A drone's lift motor needs a fixed part that holds its stator and bearings and bolts to the arm. Heights are from the mounting face, along the shaft.

1. The mount has a 46 mm pilot bore and M4 threads at the corners of a 100 mm square.
2. Two bearings, 25 x 37 x 7 mm, lie at 25 to 32 and 63 to 70 mm.
3. The stator has a 44 mm bore and lies at 36 to 69 mm; it is bonded. Its windings start at 31 mm, between diameters 72 and 93.
4. A 12 mm sleeve of phase leads comes down at 41 mm radius, midway between two screws.
5. The turning hub starts at 70 mm, where it is 28.6 mm across and sits on the upper bearing's inner ring.
6. Thrust is up to 240 N, away from the mount in half the motors and toward it in the others. Torque is up to 19 N m.
7. Rain and spray reach it and must drain.
8. 400,000 a year.

Bearings and stator must share one axis, and 400,000 a year calls for a near-finished blank. I die-cast the base in A380 and turn it. The foot comes first; then the stator's seat and both bearing seats are cut in one chucking, so they run true to each other.

The foot is a cross of four 5 mm arms reaching to the screws. A full disc would block the phase leads and hold water; the gaps let both through. Each arm takes 60 N at 46 mm from the tower, which is 29 MPa even without the ribs above it.

A 45.94 mm spigot centres the base in the pilot bore. The tower has a shoulder for the stator at 36 mm and a 43.94 mm seat that leaves a bond gap. Inside, the bore narrows to 34.5 mm between the bearings. One enters from each end against its own shoulder, so thrust is taken in either direction.

The part in build123d (millimetres):

```python
"""Motor base. Four-armed foot and bearing tower; the mounting face is at z = 30."""

import math
from build123d import *

DRAFT = 1  # usual draft of moulds and dies
SIDES = (1, -1)
CLEAR = {3: 3.4, 4: 4.5, 5: 5.5}  # clearance holes
SEAT_Z = 30
MOTOR_SQUARE = 50
PILOT_D = 46
PILOT_H = 3
MOTOR_HOLES = [(x * MOTOR_SQUARE, y * MOTOR_SQUARE) for x in SIDES for y in SIDES]
BASE_T = 5
STATOR_Z = 66
STATOR_BORE = 44
TOWER_TOP = 100
BEARING_OD = 37
BEARING_W = 7
BEARING_Z = (55, 93)
TOWER_BORE = 34.5
BEARING_SEAT = BEARING_OD - 0.02
BOND_GAP = 0.06
CUT = Mode.SUBTRACT
Z = Vector(0, 0, 1)


def outline(points, inset=0.0):
    """A face through corners (x, y) or (x, y, radius), moved inward by inset."""
    spots = [Vector(p[0], p[1]) for p in points]
    turn = math.copysign(1, sum(a.cross(b).Z for a, b in zip(spots, spots[1:] + spots[:1])))
    corners = []
    for k, spot in enumerate(spots):
        into, away = (spot - spots[k - 1]).normalized(), (spots[(k + 1) % len(spots)] - spot).normalized()
        bend = math.atan2(into.cross(away).Z, into.dot(away))
        spot += Z.cross(into + away).normalized() * (turn * inset / math.cos(bend / 2))
        if len(points[k]) == 2:
            corners.append([spot])
            continue
        radius = max(points[k][2] - inset * turn * math.copysign(1, bend), 0.2)
        lead = radius * math.tan(abs(bend) / 2)
        corners.append([spot - into * lead, spot + (away - into).normalized() * (radius / math.cos(bend / 2) - radius), spot + away * lead])
    edges = []
    for corner, following in zip(corners, corners[1:] + corners[:1]):
        edges += [Edge.make_three_point_arc(*corner)] if len(corner) == 3 else []
        edges.append(Edge.make_line(corner[-1], following[0]))
    return Face(Wire(edges))


def span(x0, x1, y0, y1, radius=0):
    """The corners of a rectangle."""
    return [(x, y, radius)[: 3 if radius else 2] for x, y in ((x0, y0), (x1, y0), (x1, y1), (x0, y1))]


def oblong(length, width, radius=0):
    return span(-length / 2, length / 2, -width / 2, width / 2, radius)


def both_sides(half):
    return half + [(-p[0], *p[1:]) for p in reversed(half)]


def slope(angle):
    return math.tan(math.radians(angle))


def pad(plane, points, *heights, draft=DRAFT, inset=0.0, mode=Mode.ADD):
    """Extrudes a sketch to one height, or to one on each side; it narrows away from its plane by the draft."""
    levels = sorted((0, *heights))
    if not draft:
        return extrude(plane.offset(levels[0]) * outline(points, inset), levels[-1] - levels[0], dir=plane.z_dir, mode=mode)
    return loft([plane.offset(h) * outline(points, inset + abs(h) * slope(draft)) for h in levels], ruled=True, mode=mode)


def turned(profile, plane=Plane.XY, arc=360, mode=Mode.ADD):
    """Revolves a profile of (radius, height) about the plane's normal."""
    return revolve(plane.location * (Plane.XZ * outline(profile)), Axis(plane.origin, plane.z_dir), arc, mode=mode)


reach = math.hypot(MOTOR_SQUARE, MOTOR_SQUARE)
low, high = BEARING_Z
with BuildPart() as base:
    for angle in (45, 135):
        across = Plane.XY.offset(SEAT_Z).rotated((0, 0, angle))
        pad(across, both_sides([(10, -13), (reach + 6.5, -6.5, 6), (reach + 6.5, 6.5, 6), (10, 13)]), BASE_T, draft=2)
        loft([across.offset(BASE_T) * outline(oblong(124, 4)), across.offset(24) * outline(oblong(44, 2.6))])  # ribs
    turned([(0, SEAT_Z - PILOT_H), (PILOT_D / 2 - 0.5, SEAT_Z - PILOT_H), (PILOT_D / 2 - 0.03, SEAT_Z - PILOT_H + 0.5), (PILOT_D / 2 - 0.03, SEAT_Z), (24.2, SEAT_Z), (23.5, STATOR_Z),
            ((STATOR_BORE - BOND_GAP) / 2, STATOR_Z), ((STATOR_BORE - BOND_GAP) / 2, TOWER_TOP - 1), (STATOR_BORE / 2 - 0.5, TOWER_TOP), (0, TOWER_TOP)])
    turned([(0, SEAT_Z - PILOT_H), (20, SEAT_Z - PILOT_H), (19.3, low - 1), (BEARING_SEAT / 2, low - 1), (BEARING_SEAT / 2, low + BEARING_W), (TOWER_BORE / 2, low + BEARING_W),
            (TOWER_BORE / 2, high), (BEARING_SEAT / 2, high), (BEARING_SEAT / 2, TOWER_TOP - 0.5), (BEARING_SEAT / 2 + 0.5, TOWER_TOP), (0, TOWER_TOP)], mode=CUT)
    with Locations(*MOTOR_HOLES):
        Cylinder(CLEAR[4] / 2, 2 * STATOR_Z, mode=CUT)

result = base.part
```
